A receiver's T antenna, a 4.4 mm rod, must lie crosswise behind a small quadcopter's main plate. Datum: axis of the rear post at the plate's top, x right, y forward, z up, in mm.

- Fixing: one M2 screw, down through the plate into the post.
- The antenna is held on both sides of the middle, and must go in and out by hand.
- A 4 mm video antenna starts at (0, −10, −3.4) and leans backward, 60° above the horizontal.
- Two 3 mm tubes start at (±8.5, −6.7, −4.7), rise at 30° and point outward, swept back 20°.
- None of these may touch the holder or the T antenna.
- The craft's soft edge lies 25 behind the post; stay inside it.
- It should bend, not break, in a crash. 5,000 a year.

TPU bends in a crash and lets plain holes grip the rod, so the fork is one injection moulding.

Two eyes, bored 4.2 mm for the 4.4 mm rod, hold it by stretching. They have chamfered edges so that it enters by hand. They sit 19.8 mm behind the post and 4.4 mm up. There the rod passes the leaning video antenna by 0.4 mm; at 18.5 mm behind they would collide. The eyes end 24.2 mm behind the post, inside the soft edge.

A blade runs out to each eye, 1.8 mm thick and 4.4 mm high, so it is stiff against sagging but yields sideways. The blades spread from the hub, leaving the middle open for the video antenna. The tubes pass outside them, by an estimated 0.2 mm.

The hub is 10 × 6.4 mm, with a shallow seat for the screw's head 3 mm above the plate.

CAD program (CadQuery, mm):

```python
"""Antenna fork."""

import cadquery as cq

M2_CLEAR = 2.2
OUTLINE_R = 2
DRAFT = 1
STRETCH = 0.2  # each bore is this much smaller than what it grips
LEAD_IN = 0.3
T_ANTENNA_D = 4.4
HUB, HUB_H, HUB_EDGE, HUB_SEAT, HUB_SINK_D = (10, 6.4), 3.8, 1, 3, 4
BLADE_ROOT, BLADE_T, BLADE_H = (3.8, -0.8), 1.8, 4.4
EYE_X, EYE_Y = 16.4, -19.8
EYE_D, EYE_T = 8.8, 3.8  # the two eyes carry the T antenna

root = cq.Vector(*BLADE_ROOT)
tip = cq.Vector(EYE_X + EYE_T / 2, EYE_Y + EYE_D / 2 - BLADE_T / 2)
across = cq.Vector(0, 0, 1).cross((tip - root).normalized()) * (BLADE_T / 2)

# Right eye and blade
eye = (
    cq.Workplane("YZ", origin=(EYE_X, 0, 0))
    .moveTo(EYE_Y, 0)
    .lineTo(EYE_Y + EYE_D / 2, 0)
    .lineTo(EYE_Y + EYE_D / 2, BLADE_H)
    .threePointArc((EYE_Y, BLADE_H + EYE_D / 2), (EYE_Y, BLADE_H - EYE_D / 2))
    .close()
    .moveTo(EYE_Y, BLADE_H)
    .circle((T_ANTENNA_D - STRETCH) / 2)
    .extrude(EYE_T)
    .faces("|X")
    .edges()
    .chamfer(LEAD_IN)
)
blade = (
    cq.Workplane("XY")
    .polyline([root - across, tip - across, tip + across, root + across])
    .close()
    .extrude(BLADE_H, taper=DRAFT)
)
arm = eye.union(blade)

# Hub
hub = (
    cq.Workplane("XY")
    .placeSketch(cq.Sketch().rect(*HUB).vertices().fillet(OUTLINE_R))
    .extrude(HUB_H, taper=DRAFT)
    .faces(">Z")
    .edges()
    .fillet(HUB_EDGE)
    .faces(">Z")
    .workplane(origin=(0, 0, HUB_H))
    .cboreHole(M2_CLEAR, HUB_SINK_D, HUB_H - HUB_SEAT)
)

result = hub.union(arm).union(arm.mirror("YZ"))
```
